- A hoist lowers a finished, insulated oven chamber of 140 kg into its cabinet by four of these. They stay on, for lifting it out again at repairs.
- Datum: top face of the roof rib that the eye stands on. The rib is a stainless channel, 60 mm wide, with a 3 mm web on top and a flange down each edge.
- Insulation covers the rib to 28 mm above the datum. The hook's opening must be free above it.
- Load: if only two eyes bear, 140 x 9.81 / 2 = 687 N upward each. Slings stand at 60° or steeper, which adds up to 397 N sideways, along the rib.
- Room: the console's floor is 62 mm above the datum.
- In service the rib is hot, with the chamber at up to 200 °C.
- 1,200 a year.

The eye must reach through 28 mm of insulation and stay under a floor at 62 mm. A flat laser-cut plate does it through a thin slit. I make it of 6 mm 304, like the rib it is welded to.

- **Set across the rib, 60 mm wide at its foot.** Its ends then stand over the channel's two flanges, which take the pull. A narrow foot would tug at the middle of a 3 mm web.
- **Hole of 16 mm, centred 38 mm up.** Its lower edge is at 30 mm, just above the wool. The round head leaves 9 mm of metal about it and ends at 55 mm.
- **Sideways pull** is the hard case, as it bends the plate over its thin side. The sling bears at the hole's top, 46 mm up: 397 x 46 / (60 x 6² / 6) = 51 MPa at the foot, about a quarter of the yield when cold.

The model, in OpenSCAD:

```openscad
// Lifting eye. Stands across a roof rib and out through the jacket: a hoist lowers
// the finished chamber, 140 kg, into the cabinet by four of them

$fn = 96;

RIB_W = 60;
EYE_T = 6;
EYE_D = 34;
EYE_HOLE = 16;
EYE_Z = 38;

module eye_profile() {
    difference() {
        union() {
            polygon([
                [-EYE_D / 2, EYE_Z],
                [-RIB_W / 2, 0],
                [RIB_W / 2, 0],
                [EYE_D / 2, EYE_Z]
            ]);
            translate([0, EYE_Z]) circle(d = EYE_D);
        }
        translate([0, EYE_Z]) circle(d = EYE_HOLE);
    }
}

rotate([90, 0, 90])
    linear_extrude(height = EYE_T, center = true)
        eye_profile();
```
